Motor shaft, 36 N m peak, 3,000 rpm. Distances are from the motor's mounting face; minus is ahead.

- Pinion, pressed in from the front: shoulder at −25, shank 48 mm long. It is 24.04 mm thick to −8, then 23.54. An M8 screw through it reaches to +36. Tooth force 3,200 N at −98.
- Seal lip, 30 mm, between −19 and −12, in oil.
- Front bearing 35 x 17 from −4, held both ways.
- Rotor core, 38 mm bore, 32 to 102, with a 6 mm plate at each end. Pressed on from the rear.
- Brake hub, 30 mm bore, 119 to 140, key 8 x 7 x 20, held by a circlip.
- Rear bearing 25 x 15 from 145.
- Resolver rotor, 18 mm bore, 169 to 187, gripped by a tolerance ring 10 mm wide.

4,000 a year.

Everything behind the front bearing goes on from the rear, so the diameters fall that way from a 44 mm collar: 38, 36, 30, 25, 22 and 18 mm. The collar's front face stops the bearing and its rear face the rotor. A circlip holds the bearing's other side.

I turn it from quenched and tempered 42CrMo4 and grind the seats, with relief grooves at the shoulders. The seal track is induction hardened.

The socket is 24 mm to 13 mm behind the datum, then 23.5. The shank therefore grips ahead of the front bearing and behind it, and is loose under the seat, which stays round.

The weakest section is the 29.4 mm relief over the socket. Even if the shank took nothing, it would see 3,200 × 89 / 1,387 mm³ = 205 MPa.

A groove in the tail keeps the tolerance ring, and ground lands beside it centre the resolver.

The part in CadQuery (millimetres):

```python
"""Shaft."""

from math import acos, cos, radians, sin, tan
import cadquery as cq

LEAD_IN = 0.5
SEAL_LEAD_L = 1.5
SEAL_SHAFT_D = 30
FRONT_BEARING = (35, 72, 17)  # 6207
Z_FRONT_BEARING = -4
Z_BEARING_PLATE = Z_FRONT_BEARING + FRONT_BEARING[2]
SHEET_T, SHEETS = 0.35, 200
STACK_L = SHEET_T * SHEETS
Z_STACK = 32
Z_STACK_END = Z_STACK + STACK_L
CORE_BORE = 38
CORE_FIT = 0.06
BALANCE_T = 6
Z_NOSE, Z_JOURNAL = -25, -9
COLLAR_D, Z_COLLAR_END = 44, Z_STACK - BALANCE_T
NECK_D, Z_NECK = 36, Z_STACK_END + BALANCE_T + 1
HUB_BORE, HUB_FIT, Z_HUB, HUB_L = 30, 0.02, 119, 21
REAR_BEARING = (25, 52, 15)  # 6205
Z_REAR_BEARING = 145
BEARING_FIT = 0.01  # k5
TAIL_STEP_D, TAIL_D, TAIL_PLAY, Z_TAIL, Z_SHAFT_END = 22, 18, 0.02, 169, 188
TAIL_GROOVE_D, TAIL_GROOVE_W, Z_TAIL_GROOVE = 16, 10.2, 174  # keeps the tolerance ring; the ground lands beside it centre the resolver's rotor
UNDERCUT_W, UNDERCUT, UNDERCUT_R = 2, 0.3, 0.5  # grinding reliefs
KEY = (8, 7, 20)  # DIN 6885 A
KEY_SHAFT_DEPTH = 4
CLIP_SLOT = 1.6
FRONT_CLIP, HUB_CLIP = (33, 3.9, 5.6, 2.5), (28.6, 3.5, 5, 2)  # groove, back, lug, plier hole
CLIP_GROOVES = [(FRONT_CLIP[0], Z_FRONT_BEARING - CLIP_SLOT), (HUB_CLIP[0], Z_HUB + HUB_L)]
SHAFT_RELIEFS = [(SEAL_SHAFT_D, Z_JOURNAL - UNDERCUT_W), (FRONT_BEARING[0], Z_BEARING_PLATE - UNDERCUT_W),
                 (CORE_BORE, Z_COLLAR_END), (HUB_BORE, Z_HUB), (REAR_BEARING[0], Z_REAR_BEARING), (TAIL_D, Z_TAIL)]
SHANK_D = 24
SHANK_END_D = 23.5
SOCKET_L = 49
Z_SOCKET_STEP = Z_BEARING_PLATE
SOCKET_MOUTH = 1.2
Z_WAVE = Z_REAR_BEARING + REAR_BEARING[2]
PITCH = {4: 0.7, 5: 0.8, 6: 1, 8: 1.25, 12: 1.25}
PINION_TAP = (8, 14.2, 16.5)
DRILL_POINT = 140


def slope(length, angle):
    return length * tan(radians(angle))


def turned(*points):
    """A body of revolution through (radius, z) points."""
    return cq.Workplane("XZ").polyline(points).close().revolve(360, (0, 0, 0), (0, 1, 0))


def ring(bore, outside, z0, z1):
    return cq.Workplane("XY", origin=(0, 0, z0)).circle(outside / 2).circle(bore / 2).extrude(z1 - z0)


def tapped(tap, z):
    """A blind tapped hole up from z: the thread at its major diameter, then the tap drill and its point."""
    d, thread, drilled = tap
    core = round(d - PITCH[d], 1) / 2
    section = [(0, 0), (d / 2, 0), (d / 2, thread), (core, thread), (core, drilled), (0, drilled + slope(core, 90 - DRILL_POINT / 2))]
    return turned(*[(r, z + deep) for r, deep in section])


def shaft_steps():
    """(diameter, from, to) of the shaft's lengths, from the nose."""
    ends = [(SEAL_SHAFT_D, Z_JOURNAL), (FRONT_BEARING[0] + BEARING_FIT, Z_BEARING_PLATE), (COLLAR_D, Z_COLLAR_END), (CORE_BORE + CORE_FIT, Z_NECK),
            (NECK_D, Z_HUB), (HUB_BORE + HUB_FIT, Z_REAR_BEARING), (REAR_BEARING[0] + BEARING_FIT, Z_WAVE + 1), (TAIL_STEP_D, Z_TAIL), (TAIL_D - TAIL_PLAY, Z_SHAFT_END)]
    return [(d, start, end) for (d, end), start in zip(ends, [Z_NOSE] + [z for _, z in ends])]


def grinding_relief(profile, r, d, z):
    """A round-cornered groove from z, in a seat of diameter d ground to radius r"""
    root = d / 2 - UNDERCUT
    centre = root + UNDERCUT_R
    lip = acos((centre - r) / UNDERCUT_R)  # where the corner's arc meets the seat

    def corner(angle):
        return centre - UNDERCUT_R * cos(angle), UNDERCUT_R * (1 - sin(angle))

    (r_lip, z_lip), (r_mid, z_mid) = corner(lip), corner(lip / 2)
    end = z + UNDERCUT_W
    return (
        profile.lineTo(r_lip, z + z_lip)
        .threePointArc((r_mid, z + z_mid), (root, z + UNDERCUT_R))
        .lineTo(root, end - UNDERCUT_R)
        .threePointArc((r_mid, end - z_mid), (r_lip, end - z_lip))
    )


def socket_bore():
    """(radius, z) of the pinion's socket, from its mouth to its floor"""
    front, rear = SHANK_D / 2, SHANK_END_D / 2
    return [(front + SOCKET_MOUTH, Z_NOSE), (front, Z_NOSE + SOCKET_MOUTH), (front, Z_SOCKET_STEP), (rear, Z_SOCKET_STEP + 2 * LEAD_IN), (rear, Z_NOSE + SOCKET_L)]


floor = Z_NOSE + SOCKET_L
profile = cq.Workplane("XZ").moveTo(0, floor)
for point in reversed(socket_bore()):
    profile = profile.lineTo(*point)
for d, start, end in shaft_steps():
    r = d / 2
    first = [(r - LEAD_IN, start), (r, start + (SEAL_LEAD_L if start == Z_NOSE else LEAD_IN))] if start <= Z_BEARING_PLATE else [(r, start)]
    last = [(r, end - LEAD_IN), (r - LEAD_IN, end)] if end >= Z_COLLAR_END else [(r, end)]
    for point in first:
        profile = profile.lineTo(*point)
    for seat, z in SHAFT_RELIEFS:
        if start <= z < end:
            profile = grinding_relief(profile, r, seat, z)
    for point in last:
        profile = profile.lineTo(*point)

shaft = profile.lineTo(0, Z_SHAFT_END).close().revolve(360, (0, 0, 0), (0, 1, 0))
shaft = shaft.cut(ring(TAIL_GROOVE_D, COLLAR_D, Z_TAIL_GROOVE, Z_TAIL_GROOVE + TAIL_GROOVE_W))
for root, z in CLIP_GROOVES:
    shaft = shaft.cut(ring(root, COLLAR_D, z, z + CLIP_SLOT))
shaft = shaft.cut(tapped(PINION_TAP, floor))
keyway = (
    cq.Workplane("YZ", origin=(HUB_BORE / 2 - KEY_SHAFT_DEPTH, 0, Z_HUB + HUB_L / 2))
    .slot2D(KEY[2], KEY[0], 90)
    .extrude(KEY[1])
)

result = shaft.cut(keyway)
```
